A ring of screws at a robot's elbow is tightened through an open groove. The groove must then be closed against splashes, and opened again whenever the joint is changed.

Heights are from the joint's mating face.
- Groove: from 6.5 to 11.5 mm, between two aluminium edges 92.9 mm across.
- A metal rim, 98 mm across, ends at 5.5 mm and turns with the groove.
- A second ring begins at 12.6 mm. It moves against the groove and must not be touched.
- The screws' heads fill most of the groove's depth.
- Metal temperature 0 to 70 °C.
- Fitted and removed by hand, without undoing anything else.
- It may stand up to 1.5 mm proud of the rim.
- 500 a year.

A split metal ring would need its own screw and a seal. One elastic ring does both jobs: it is rolled over the joint, and peels off again. Silicone keeps its stretch when warm, and a plain ring is easily compression moulded.

The bore is 91 mm on a 92.9 mm seat, a stretch of 2.1%. Between 20 and 70 °C silicone grows about 1.4% more than aluminium, so some grip is left on a hot joint.

The band is 6.8 mm wide, from 5.5 to 12.3 mm. It rests on 1 mm of one edge and 0.8 mm of the other, and stays 0.3 mm clear of the moving ring. Such narrow seats alone would let it creep sideways. A rib, 0.6 mm high and 4.8 mm wide at its root, therefore sits in the groove's mouth, above the screws.

The wall is 3.5 mm. Once stretched, the band stands about 0.9 mm proud.

CAD program (FreeCAD, mm):

```python
"""Elbow band."""

import math
import FreeCAD as App
import Part
from FreeCAD import Vector

RIM, FLANGE = 5.5, 6.5  # height at which the rim ends, height at which the groove begins
BAND_SEAT = 0.8
BAND_STRETCH = 1  # on the radius; it keeps a silicone band tight on its ring when the joint is warm

ELBOW_FACE = dict(r=49, spigot=46.5, gap=5)


def chamfered(profile):
    """Corners (r, z); a third number is that corner's chamfer."""
    out = []
    for before, (r, z, *size), after in zip(profile[-1:] + profile, profile, profile[1:] + profile[:1]):
        for a, b, *_ in (before, after) if size else ():
            share = size[0] / math.hypot(a - r, b - z)
            out.append((r + (a - r) * share, z + (b - z) * share))
        if not size:
            out.append((r, z))
    return out


def half_section(profile):
    points = [Vector(r, 0, z) for r, z in chamfered(profile)]
    return Part.Face(Part.makePolygon(points + points[:1]))


def band_profile(f):
    """The elastic band over the spanner's gap, its bore drawn unstretched; its rib sits in the gap."""
    r, z0, z1 = f["spigot"] - BAND_STRETCH, FLANGE + 0.1, FLANGE + f["gap"] - 0.1
    band = FLANGE + f["gap"] + BAND_SEAT
    return [(r, RIM), (f["r"], RIM, 0.3), (f["r"], band, 0.3), (r, band), (r, z1), (r - 0.6, z1 - 0.4), (r - 0.6, z0 + 0.4), (r, z0)]


profile = band_profile(ELBOW_FACE)

result = half_section(profile).revolve(Vector(0, 0, 0), Vector(0, 0, 1), 360)
Part.show(result)
```
